A bingo cage's drum is filled through an opening in its wire wall, 28 mm wide and 76 mm long. This part closes it.

- Datum: the top of one end hoop at the opening's middle. The other end hoop is 78 mm away along the drum. Both are 2.2 mm steel wire, 65.9 mm in centre radius, and are the only wires that cross the opening.
- It hinges on the first hoop, opens outward by at least 90 degrees and latches on the second. A thumb works it, without tools.
- It holds back 15 mm balls. Allow 1.5 N outward for the full set.
- A 2.2 mm ring, 59 mm in centre radius, lies 6.9 mm beyond the latching hoop; the stand begins 14 mm beyond that hoop.
- The drum is coated before this part is fitted, and can't go back to the oven.

100,000 a year.

Hinge, grille and latch can all be one springy strip, so I stamp the door from 0.76 mm S355, ordered half-hard, and form it on a multi-slide.

The flat part is a ladder, 22.5 mm wide to fit between the opening's sides. Its five rungs leave slots of 10.5 mm, too small for a ball. With 1.5 N at mid-span, the two 3.5 mm sides see about 43 MPa.

Two arms curl round the first hoop and are closed after fitting. The hoop is round, and drops 1 mm from its crest to the strip's outer edge, so the curls are 3.2 mm inside rather than a close fit on the wire.

At the other end a 7 mm tongue hooks over the hoop and leans back under it by 1.1 mm. The strip lying on the hoop stops it from swinging inward. The 6.5 mm leg makes the snap softer, and a steep tab keeps the thumb's end clear of the ring. The snap's stress is to be tested.

The part in OpenSCAD (millimetres):

```openscad
/*
Door. The curls are formed a little wider and open, and closed round the hoop after fitting.

The origin is on the curls' axis, 1.6 below the brief's datum and 0.3 from it toward the latch; +z points out of the drum.
*/

$fn = 96;
eps = 0.01;

wire_d = 2.2;
hoop_pitch = 13;
door_t = 0.76;
door_w = 22.5;
door_side = 3.5;
door_corner = 0.8;
rungs = 5;
rung_w = 2.5;
first_rung = 10.5;
curl_r = 1.6;
curl_angle = 300;
latch_w = 7;
latch_r = 1.2;
latch_angle = 98;
latch_leg = 6.5;  // the leg is long, to spring over a catch of 1.1 without setting
latch_preload = 0.2;  // the hook is drawn into its hoop, and pulls the coated curls up against theirs
curl_shift = 0.3;
tab_r = 1.2;
tab_angle = 148;  // the tab rises steeply, to clear the ring beyond the latching hoop
tab_length = 9.5;
tab_corner = 2.5;
end_z = 3 * hoop_pitch;
hook_x = 2 * end_z - curl_shift + wire_d / 2 - latch_r - latch_preload;
door_length = first_rung + (rungs - 1) * hoop_pitch + rung_w / 2;
slot_w = door_w - 2 * door_side;
slots_at = [for (n = [0 : rungs - 2]) first_rung + (n + 0.5) * hoop_pitch];

// A rectangle from x0 to x1, centred on the x axis.
module span(x0, x1, width) {
    translate([x0, -width / 2]) square([x1 - x0, width]);
}

// Rounds the outer corners, then the inner ones.
module round_corners(r) {
    offset(r = -r) offset(delta = r)
        offset(r = r) offset(delta = -r)
            children();
}

// The flat ladder: the hinge is at x = 0, and the tongue points to +x.
module door_ladder() {
    run_out = 2 * door_corner;  // the ends are trimmed after rounding, to stay square
    translate([0, 0, curl_r])
        linear_extrude(door_t)
            intersection() {
                span(0, hook_x, 2 * door_w);
                round_corners(door_corner)
                    difference() {
                        union() {
                            span(-run_out, door_length, door_w);
                            span(-run_out, hook_x + run_out, latch_w);
                        }
                        span(-2 * run_out, first_rung - rung_w / 2, slot_w);
                        for (x = slots_at)
                            translate([x, 0])
                                square([hoop_pitch - rung_w, slot_w], center = true);
                    }
            }
}

// The point at a distance and an angle from a centre, in the XZ plane.
function polar(centre, distance, angle) =
    centre + distance * [cos(angle), sin(angle)];

// The points of an arc, both ends included.
function arc(centre, r, start, end) =
    let (steps = ceil(abs(end - start) * $fn / 360))
    [for (i = [0 : steps]) polar(centre, r, start + (end - start) * i / steps)];

// Extrudes a profile drawn in the XZ plane, centred on y = 0.
module strip(width) {
    rotate([90, 0, 0]) linear_extrude(width, center = true) children();
}

arm_y = (door_w - door_side) / 2;

pin = [0, 0];
curl_outer = curl_r + door_t;

module curl() {
    translate([0, arm_y, 0])
        strip(door_side)
            polygon(concat(
                [[eps, curl_outer]],
                arc(pin, curl_outer, 90, 90 + curl_angle),
                arc(pin, curl_r, 90 + curl_angle, 90),
                [[eps, curl_r]]
            ));
}

// The latch: hook, leg, nose and tab
hook_end = 90 - latch_angle;
nose_start = hook_end + 180;
nose_end = nose_start + tab_angle;
hook = [hook_x, curl_r - latch_r];
nose = polar(polar(hook, latch_r + door_t + tab_r, hook_end), latch_leg, hook_end - 90);
hook_outer = latch_r + door_t;
nose_outer = tab_r + door_t;

// The waste outside the two rounded corners of the tab.
module tab_corners() {
    translate([nose[0], 0, nose[1]])
        rotate([0, -(nose_end + 90), 0])
            translate([0, 0, -nose_outer - eps])
                linear_extrude(door_t + 2 * eps)
                    for (side = [0, 1])
                        mirror([0, side])
                            translate([tab_length - tab_corner, latch_w / 2 - tab_corner])
                                difference() {
                                    square(tab_corner + eps);
                                    circle(tab_corner);
                                }
}

module latch() {
    difference() {
        strip(latch_w)
            polygon(concat(
                [[hook_x - eps, curl_outer]],
                arc(hook, hook_outer, 90, hook_end),
                arc(nose, tab_r, nose_start, nose_end),
                [
                    polar(polar(nose, tab_r, nose_end), tab_length, nose_end + 90),
                    polar(polar(nose, nose_outer, nose_end), tab_length, nose_end + 90)
                ],
                arc(nose, nose_outer, nose_end, nose_start),
                arc(hook, latch_r, hook_end, 90),
                [[hook_x - eps, curl_r]]
            ));
        tab_corners();
    }
}

union() {
    door_ladder();
    curl();
    mirror([0, 1, 0]) curl();
    latch();
}
```
